- Shuts the cleaning opening of a scrubber's dirty-water tank, which works under up to 9 kPa of vacuum.
- Datum: the tank's flat top and the opening's rear edge. The opening is 200 x 372 mm with 40 mm corners.
- A foam gasket, 6 mm thick and 16 mm wide, surrounds it and seals at 20 to 40% squeeze.
- Hinge: an 8 mm pin, 56 mm behind the datum and 28 up, in two tank ears. These are 32 mm thick, centred 138 mm left and 92 mm right of the centreline.
- Inside, the suction intake's hood rises 3 mm above the tank's top.
- A finger recess in the tank starts 104 mm ahead of the opening.
- Height up to 60 mm. Users put bottles and cloths on top.
- Opened daily with one hand, often dropped shut. 4,000 a year.

The vacuum itself can hold the lid shut: 9 kPa on about 0.083 m² is 750 N. So there is no latch to break, only a seal to press. A rib on the underside runs round the opening and sinks 1.8 mm into the 6 mm foam, a squeeze of 30%. The lid's edge ends 1 mm above the level of the tank's top, so the rib meets the foam first.

The foam alone can't hold the squeeze at 30%. The rib is 2 mm wide and 1.13 m long, so 750 N would press it into the foam with 0.33 MPa, about three times what soft sealing foam bears at 40%. Once the lid had sunk by 1 mm, the squeeze would already be 47%. So six stop ribs stand just outside the gasket, two at the front and two on each side, and end level with the tank's flat top. They stop the rib at 1.8 mm, or 30%, and leave 0.6 mm each way for the scatter of foam and mouldings. At the rear the hinge pin holds the lid, with 0.15 mm of play. The stops' feet measure 16 x 2 mm, so even the whole 750 N loads the six with only 3.9 MPa on average. Above the foam they are joined to the sealing rib, which keeps them from buckling.

PP stands detergent and being dropped. It is injection moulded with a 3.5 mm wall, and the crowned shape, about 50 mm high, stiffens it against the vacuum.

The top is sunk into a tray of about 220 x 295 mm, whose floor is 22 mm above the tank. Its underside still clears the intake's hood by about 16 mm. Notches let in the tank's ears, and the 8.3 mm pin holes are drilled in a jig. The front edge ends at the finger recess, with three grip ribs.

CAD program (CadQuery, mm):

```python
"""Lid. With a raised band on the nose, a tray whose rims fall toward it, and a rib below that presses into the gasket as far as six stops let it.

Drawn in its place on the machine: z = 830 is the tank's top and y = 232 the opening's rear edge; -y points ahead and +x to the left."""

import math
import cadquery as cq

TOP_Z = 830
MANHOLE, MANHOLE_R = (-100, 100, -140, 232), 40
EARS_X, EAR_T, LID_PIVOT = (138, -92), 32, (288, 858)


def facing(ring):
    """The normal of a closed polygon, by the right-hand rule."""
    return sum((a.cross(b) for a, b in zip(ring, ring[1:] + ring[:1])), cq.Vector()).normalized()


def inset(ring, by):
    """A flat polygon with all its sides moved inward."""
    ring = [cq.Vector(p) for p in ring]
    up = facing(ring)
    sides = [up.cross((b - a).normalized()) for a, b in zip(ring[-1:] + ring, ring + ring[:1])]
    return [p + (a + b) * (by / (1 + a.dot(b))) for p, a, b in zip(ring, sides, sides[1:])]


def blended(points, reaches, closed):
    """Control points of a chain of parabolas that runs along a polygon and rounds each corner over its reach."""
    def toward(k, j):
        side = points[j] - points[k]
        return points[k] + side * min(reaches[k] / side.Length, max(0.46, 0.92 - reaches[j] / side.Length))

    out, last = [], len(points) - 1
    for k in range(last + 1) if closed else range(1, last):
        p = points[k]
        a, b = (points[j] if not closed and j in (0, last) else toward(k, j) for j in (k - 1, (k + 1) % (last + 1)))
        out += [(out[-1] + a) / 2, a, p, b] if out else [a, p, b]
    return out + [(out[-1] + out[0]) / 2, out[0]] if closed else out


def patch(rows):
    """A face that is parabolic both ways, from three rows of three control points."""
    face = cq.Face.makeRuledSurface(cq.Edge.makeBezier(rows[0]), cq.Edge.makeBezier(rows[2]))
    surface = face._geomAdaptor()
    surface.IncreaseDegree(2, 2)
    for j, row in enumerate(rows, 1):
        for k, p in enumerate(row, 1):
            surface.SetPole(k, j, p.toPnt())
    return face.trim(0, 1, 0, 1)


def sculpt(rings, rounds, corners, wall=0.0):
    """A moulded body through its styling lines, with two flat end faces.

    rings: closed lines of equally many points, counter-clockwise about the way in which they follow each other.
    rounds: how far the blend along each line reaches. corners: the same at the points of every line.
    wall: moves the whole surface inward, or outward if negative."""
    rings = [[cq.Vector(p) for p in ring] for ring in rings]
    rings = [inset(rings[0], rounds[0]), *rings, inset(rings[-1], rounds[-1])]
    across = lambda change, net: [list(row) for row in zip(*(change(list(column)) for column in zip(*net)))]
    along = lambda change, net: [change(row) for row in net]
    net = across(lambda column: blended(column, [0, *rounds, 0], False), [blended(ring, corners, True) for ring in rings])
    if wall:
        on = lambda c: [(c[k - 1] + p * 2 + c[k + 1]) / 4 if k % 2 else p for k, p in enumerate(c)]
        off = lambda c: [p * 2 - (c[k - 1] + c[k + 1]) / 2 if k % 2 else p for k, p in enumerate(c)]
        run = along(lambda c: [b - a for a, b in zip([c[-2], *c], [*c[1:], c[1]])], across(on, net))
        rise = across(lambda c: [b - a for a, b in zip([c[0], *c], [*c[1:], c[-1]])], along(on, net))
        net = [[p - u.cross(v).normalized() * wall for p, u, v in zip(*rows)] for rows in zip(along(on, across(on, net)), run, rise)]
        net = along(off, across(off, net))
    spans = range(0, len(net[0]) - 1, 2)
    faces = [patch([row[k:k + 3] for row in net[j:j + 3]]) for j in range(0, len(net) - 1, 2) for k in spans]
    for row in (net[0], net[-1]):
        faces.append(cq.Face.makeFromWires(cq.Wire.assembleEdges([cq.Edge.makeBezier(row[k:k + 3]) for k in spans])))
    return cq.Solid.makeSolid(cq.Shell.makeShell(faces))


def both(left):
    """A closed line from its left half, front to rear."""
    return [*left, *((-x, *rest) for x, *rest in reversed(left))]


def level(outline, z):
    return [(x, y, z) for x, y in outline]


def creased(count, at, crisp, soft):
    half = [crisp if k in at else soft for k in range(count)]
    return half + half[::-1]


def oblong(x0, x1, y0, y1):
    return [(x0, y0), (x1, y0), (x1, y1), (x0, y1)]


def outline(points, r=0, shrink=0, z=0):
    """A convex polygon with rounded corners, moved inward by shrink; a third number at a point is its own radius."""
    corners = [p + cq.Vector(0, 0, z) for p in inset([p[:2] for p in points], shrink)]
    arcs = []
    for k, p in enumerate(corners):
        a, b = (corners[k - 1] - p).normalized(), (corners[(k + 1) % len(corners)] - p).normalized()
        radius, half = points[k][2] if len(points[k]) > 2 else r, math.acos(a.dot(b)) / 2
        radius = radius and max(radius - shrink, 0.5)
        reach = radius / math.tan(half)
        arcs.append((p + a * reach, p + (a + b).normalized() * (radius / math.sin(half) - radius), p + b * reach) if radius else (p,))
    edges = []
    for arc, following in zip(arcs, arcs[1:] + arcs[:1]):
        edges += [cq.Edge.makeThreePointArc(*arc)] if len(arc) > 1 else []
        edges += [cq.Edge.makeLine(arc[-1], following[0])] if (arc[-1] - following[0]).Length > 1e-5 else []
    return cq.Wire.assembleEdges(edges)


def prism(points, z0, z1, r=0, draft=0, shrink=0):
    """An outline drawn from z0 to z1, narrowing on its way by the draft angle."""
    start = outline(points, r, shrink, z0)
    if not draft:
        return cq.Solid.extrudeLinear(cq.Face.makeFromWires(start), cq.Vector(0, 0, z1 - z0))
    return cq.Solid.makeLoft([start, outline(points, r, shrink + (z1 - z0) * math.tan(math.radians(draft)), z1)], True)


def bead(a, b, d):
    """A round rib from a to b."""
    way = cq.Vector(b) - cq.Vector(a)
    side = cq.Vector(0, 0, 1).cross(way)
    r = 0.45 * d
    return (
        cq.Workplane(cq.Plane(cq.Vector(a), way.cross(side), side))
        .moveTo(0, 0)
        .lineTo(d / 2 - r, 0)
        .tangentArcPoint((r, r))
        .lineTo(d / 2, way.Length - r)
        .tangentArcPoint((-r, r))
        .lineTo(0, way.Length)
        .close()
        .revolve(360, (0, 0, 0), (0, 1, 0))
        .val()
    )


LID_Z = TOP_Z + 1
LID_WALL = 3.5
TRAY = (-111, 111, -52, 243)
TRAY_Z = 852
GASKET_T, GASKET_W = 6, 16
LID_EDGE = [(51, -244), (61, -240), (80, -234), (105, -216), (138, -177), (159, -116), (163, 60), (161, 290), (140, 312)]
LID_CROWN = [(44, -188), (54, -184), (70, -178), (87, -166), (113, -137), (133, -92), (137, 60), (136, 286), (122, 304)]
LID_DIP, LID_BAND = [(-82, 884, 0), (-42, 861, 12), (296, 884, 0), (296, 900, 0), (-82, 900, 0)], 1.2


def lid_top(y):
    return 872 + y / 40


def lid_body(wall=0):
    lines = [level([(p.x, p.y) for p in inset(both(LID_EDGE), -0.8)], LID_Z - 24), both(level(LID_EDGE, LID_Z + 4)),
             both([(x - (x - u) * share, y - (y - v) * share, 856 + y / 40) for (x, y), (u, v), share in zip(LID_EDGE, LID_CROWN, (0.45, 0.45, 0.44, 0.4, 0.34, 0.26, 0.24, 0.24, 0.3))]),
             both([(x, y, lid_top(y)) for x, y in LID_CROWN])]
    corners = list(map(min, creased(len(LID_EDGE), {0, 1}, 3, 40), creased(len(LID_EDGE), {2, 7, 8}, 9, 40)))  # crisp along both edges of the raised band on the nose
    return sculpt(lines, [6, 3, 4, 6], corners, wall)


w, (y, z) = LID_WALL, LID_PIVOT
notches = [oblong(EARS_X[0] - EAR_T / 2 - 5, 200, y - 35, 340), oblong(EARS_X[1] - EAR_T / 2 - 5, EARS_X[1] + EAR_T / 2 + 5, y - 35, 340)]


def dents(by):
    return [prism(oblong(*TRAY), TRAY_Z - by, 890, 22, -14, 6 - by * 0.8), *(prism(n, 800, 890, 6, -1, -by) for n in notches),
            prism(LID_DIP, -200, 200, shrink=-by).moved(cq.Plane.named("YZ").location)]


rib = prism(oblong(*MANHOLE), TOP_Z + GASKET_T - 1.8, 880, MANHOLE_R, -0.7, -9).cut(prism(oblong(*MANHOLE), TOP_Z, 881, MANHOLE_R, 0.7, -7))
# The stops stand on the tank's flat top and hold the squeeze at 1.8. They start in the rib, pass the gasket 2 clear of it, and end in the middle of the lid's wall.
stops = [*(prism(oblong(x - 1, x + 1, -174, -148), TOP_Z, 880, draft=-0.7) for x in (-50, 50)),
         *(prism(oblong(x0, x1, at - 1, at + 1), TOP_Z, 880, draft=-0.7) for at in (0, 150) for x0, x1 in ((108, 134), (-134, -108)))]
gasket_room = prism(oblong(*MANHOLE), TOP_Z - 1, TOP_Z + GASKET_T + 2, MANHOLE_R, 0.7, -GASKET_W - 2)
mid_wall = lid_body(w / 2)
stops = [solid for stop in stops for solid in stop.cut(gasket_room, *dents(w / 2)).intersect(mid_wall).Solids()]
beads = [bead((x, -237.6, 839.6), (x, -220, 850), 4.5) for x in (-32, 0, 32)]
beads += [bead((-70, at, TRAY_Z - 0.6), (70, at, TRAY_Z - 0.6), 4) for at in (20, 94, 168)]

band = lid_body(-LID_BAND).intersect(prism(oblong(-56, 56, -300, 0), LID_Z - 10, 890, draft=12))
outside = lid_body().fuse(band).cut(*dents(0))
inside = lid_body(w).cut(*dents(w)).cut(rib)
below = (
    cq.Workplane("YZ", origin=(-200, 0, 0))
    .polyline([(-300, 790), (340, 790), (340, LID_Z + 38), (y + 5, LID_Z), (-300, LID_Z)])
    .close()
    .extrude(400)
)
pivot_bore = cq.Workplane("YZ", origin=(-200, y, z)).circle(8.3 / 2).extrude(400)

result = (
    cq.Workplane(obj=outside)
    .cut(inside)
    .cut(below)
    .union(cq.Compound.makeCompound(stops))  # after the edge is trimmed, as they reach 1 below it
    .union(cq.Compound.makeCompound(beads))
    .cut(pivot_bore)
)
```
